A table-top drawing machine stands on four of these, one under each corner of a 180 x 100 mm plywood board, 4 mm thick.

- The board's underside is the datum. A motor hanging below it reaches 29.8 mm down and must stay at least 5 mm off the table.
- At one end of the board a bearing block comes within 30 mm of each long edge. The leg must stay clear of it.
- No part of the joint may show on the board's top face.
- One leg may carry 10 N downward, and it gets knocked sideways when the machine is pushed along a table.
- Dry indoor use, handled by children.
- 80,000 a year.

At 40 mm the leg keeps the motor 10 mm off the table. Ten newtons on a 20 x 10 mm section is 0.05 MPa, so strength in compression decides nothing; the joint does. The leg's top is end grain, which glues poorly, and a sideways knock tries to peel it off.

Two 3 mm dowels, 11.5 mm apart along the wide side, back up the glue and place the leg squarely. Their holes are 8 mm deep. A 10 mm dowel then goes 7.5 mm into the leg and 2.5 mm into the board, which leaves the board's top face whole.

The leg is pine, sawn to length against a stop from planed strip, and the holes are drilled in a jig. The strip's long edges are rounded to 0.5 mm for small hands. Both dowels lie on the centre line, so the leg can be turned half round and still fit.

The model, in OpenSCAD:

```openscad
// Leg. Z runs up from its foot on the table; the board's underside lies at z = BLOCK_L.

$fn = 96;

STRIP_W = 20;
STRIP_T = 10;
BLOCK_L = 40;
STRIP_EDGE_R = 0.5;
DOWEL_D = 3;
DOWEL_PITCH = 11.5;
DOWEL_HOLE_DEPTH = 8;
DRILL_POINT = 118;

eps = 0.01;

// A drilled hole that runs down from z = 0 and ends in the drill's point.
module dowel_hole(depth = DOWEL_HOLE_DEPTH) {
    r = DOWEL_D / 2;
    rotate_extrude()
        polygon([
            [0, eps],
            [0, -depth - r / tan(DRILL_POINT / 2)],
            [r, -depth],
            [r, eps]
        ]);
}

difference() {
    linear_extrude(BLOCK_L)
        offset(r = STRIP_EDGE_R)
            offset(delta = -STRIP_EDGE_R)
                square([STRIP_W, STRIP_T], center = true);

    for (side = [-1, 1])
        translate([side * DOWEL_PITCH / 2, 0, BLOCK_L])
            dowel_hole();
}
```
